Inside our small plastic-hulled work boat, a 12 mm plywood floor carries two batteries and the electrics, about 28 kg. It needs a support along each side that keeps it clear of bilge water and spreads the weight over a 3.5 mm hull skin.

Measured from the floor's front edge, the floor runs from 0 to 715 mm. The hull's flat bottom starts at 25 mm and runs on past the floor's end. Across the boat the flat ends 212 mm from the centreline. The supports' own centrelines are 195 mm out. The floor's underside must lie 30 mm above the hull. Screws of 4 × 30 mm come down through the floor at 65, 380 and 695 mm. The place is damp and can't be reached later. Two per boat, 60 a year.

Ash takes wood screws directly and bonds well to the hull, so no inserts or brackets are needed. A sawn, planed strip is also the cheapest way to fill a 30 mm height.

The section is 30 × 30 mm. At 195 mm out, its edge reaches 210 mm and stays on the flat bottom. The strip starts at 40 mm, clear of the rising bow, and runs 675 mm to the floor's rear edge. Half of 28 kg over 675 × 30 mm presses on the skin with less than 0.01 MPa, so the bond line does more than the wood's strength.

Three pilot holes of 2.8 mm lie at 25, 340 and 655 mm from the strip's front end, under the floor's screws. They are 22 mm deep; a 30 mm screw through 12 mm of plywood reaches about 18 mm. Varnish seals the holes and every face but the underside, because nobody can renew it later. The underside is masked and stays bare wood: on varnish, the glue would hold the floor only as well as the varnish holds the ash. A full bed of glue seals that face instead.

The part in CadQuery (millimetres):

```python
"""Bearer. x runs aft from the strip's front end, which lies 40 behind the floor's front edge; z = 0 is the underside, on the hull.
BEARER_X, FLOOR_X and the x values in FLOOR_SCREWS are measured from the boat's bow, where the floor's front edge is at 250."""

import cadquery as cq

BOTH = (-1, 1)
BEARER = 30
BEARER_X = 290
BEARER_Y = 195
FLOOR_X = (250, 965)
FLOOR_SCREWS = [(x, side * BEARER_Y) for x in (315, 630, 945) for side in BOTH]

result = (
    cq.Workplane("XY")
    .box(FLOOR_X[1] - BEARER_X, BEARER, BEARER, centered=(False, True, False))
    .copyWorkplane(cq.Workplane("XY", origin=(0, 0, BEARER)))
    .pushPoints([(x - BEARER_X, 0) for x, _ in FLOOR_SCREWS[::2]])
    .circle(2.8 / 2)
    .cutBlind(-22)
)
```
